Twelve wound teeth form the stator of a servomotor, and this sheet builds up the middle 19.6 mm of each 28 mm tooth. Measure from the motor axis, with x outward along the tooth.

The sheet must:
- make one twelfth of a ring 88 outside and 51.2 in the bore, and hold to its neighbours in that ring without a frame
- carry the field of a ten-pole rotor, 50 across: 0.88 T in the gap, changing at up to 417 Hz
- leave 44 mm² on each side of the tooth for 108 turns of wire, plus a 0.2 mm liner round them; the tooth is wound before the ring is closed
- accept a 2 mm round key, centred at x 44.25, y 0
- join into stacks that can be handled as one piece

Each motor takes 672, so 1,344,000 are needed a year.

At 1.3 million a year this is a stamping. M270-35A in 0.35 mm sheet keeps eddy losses down at 417 Hz.

The tooth is 7.8 wide. It gathers 0.88 × 25 × 0.4 × sin 75° = 8.5 T mm, which makes 1.1 T in the iron and leaves room for the field of the peak current. Each half slot then has 53 mm², enough for the coil and its liner. The yoke begins at x 38.2.

A round tongue on one flank, 0.89 in radius and undercut, slides lengthwise into a groove on the next segment. It can't pull out sideways, but with 0.01 of play it could slide back out lengthwise, so it is wetted with epoxy before it goes in. Once that has cured, the ring holds itself.

Two pegs of 1.5 mm, at x 30 and 40, are half-sheared 0.2 deep. Each sheet's pegs press into the one before it in the die, so no loose sheets are handled. A notch 2.1 across in the back takes the key.

CAD program (CadQuery, mm):

```python
"""Stator lamination."""

import math
import cadquery as cq

SLOTS = 12
SHEET = 0.35
STATOR_D = 88
STATOR_BORE = 51.2
TOOTH_W = 7.8
TOOTH_ROOT = 38.2  # the yoke begins here
TOOTH_NECK = 27.3  # the shoe ends here
SHOE_ANGLE = 11  # half of the shoe, in degrees
SHOE_TIP = 0.8
TONGUE = (42, 0.9, 0.8)  # the undercut tongue and groove that lock the segments into a ring: place, radius, centre beyond the flank
TONGUE_PLAY = 0.01
PUNCH_R = 0.2
INTERLOCK = (1.5, 0.2)  # half-sheared pegs that stack the sheets in the die: diameter, height
TOOTH_INTERLOCKS = [(30, 0), (40, 0)]
STATOR_KEY = (2, 10)  # a round key between housing and stator: diameter, length
KEY_AT = (44.25, 255, -32.5)  # radius, angle, front
KEY_PLAY = 0.05  # in the housing; twice that in the notch of a segment


def tan(degrees):
    return math.tan(math.radians(degrees))


def polar(radius, degrees):
    return radius * math.cos(math.radians(degrees)), radius * math.sin(math.radians(degrees))


def tooth_flank():
    """From the yoke's joint round half a slot to the bore."""
    bore, flank = STATOR_BORE / 2, TOOTH_W / 2
    return [(TOOTH_ROOT, slot_middle(TOOTH_ROOT)), (TOOTH_ROOT, flank), (TOOTH_NECK, flank), polar(bore + SHOE_TIP, SHOE_ANGLE), polar(bore, SHOE_ANGLE)]


def slot_middle(x):
    return x * tan(180 / SLOTS)


def tongue_arc(radius, degrees):
    """Inner end, crest and outer end of the tongue's arc on the joint at this angle."""
    place, _, beyond = TONGUE
    neck = math.sqrt(radius**2 - beyond**2)
    crest = beyond + radius
    return (
        polar(place - neck, degrees),
        polar(math.hypot(place, crest), degrees + math.degrees(math.atan2(crest, place))),
        polar(place + neck, degrees),
    )


def at_tongue(edge):
    """Whether an upright edge is a corner between a joint and its tongue or groove."""
    c = edge.Center()
    return abs(abs(c.y) - slot_middle(c.x)) < 1e-4 and abs(math.hypot(c.x, c.y) - TONGUE[0]) < TONGUE[1]


def segment():
    """One tooth with its twelfth of the yoke; the winding machine grips it by the notch, which also takes the stator's key."""
    half, outer, bore = 180 / SLOTS, STATOR_D / 2, STATOR_BORE / 2
    flank = tooth_flank()
    tongue_in, tongue_crest, tongue_out = tongue_arc(TONGUE[1] - TONGUE_PLAY, half)
    groove_in, groove_crest, groove_out = tongue_arc(TONGUE[1], -half)
    body = (
        cq.Workplane("XY")
        .moveTo(*polar(outer, -half))
        .threePointArc((outer, 0), polar(outer, half))
        .lineTo(*tongue_out)
        .threePointArc(tongue_crest, tongue_in)
        .polyline(flank, includeCurrent=True)
        .threePointArc((bore, 0), polar(bore, -SHOE_ANGLE))
        .polyline([(x, -y) for x, y in flank[-2::-1]], includeCurrent=True)
        .lineTo(*groove_in)
        .threePointArc(groove_crest, groove_out)
        .close()
        .extrude(SHEET)
    )
    body = body.edges("|Z").filter(at_tongue).fillet(PUNCH_R)
    notch = cq.Workplane("XY").center(KEY_AT[0], 0).circle(STATOR_KEY[0] / 2 + KEY_PLAY).extrude(SHEET)
    return body.cut(notch)


pegs = cq.Workplane("XY").pushPoints(TOOTH_INTERLOCKS).circle(INTERLOCK[0] / 2).extrude(INTERLOCK[1])

result = segment().cut(pegs).union(pegs.translate((0, 0, SHEET)))
```
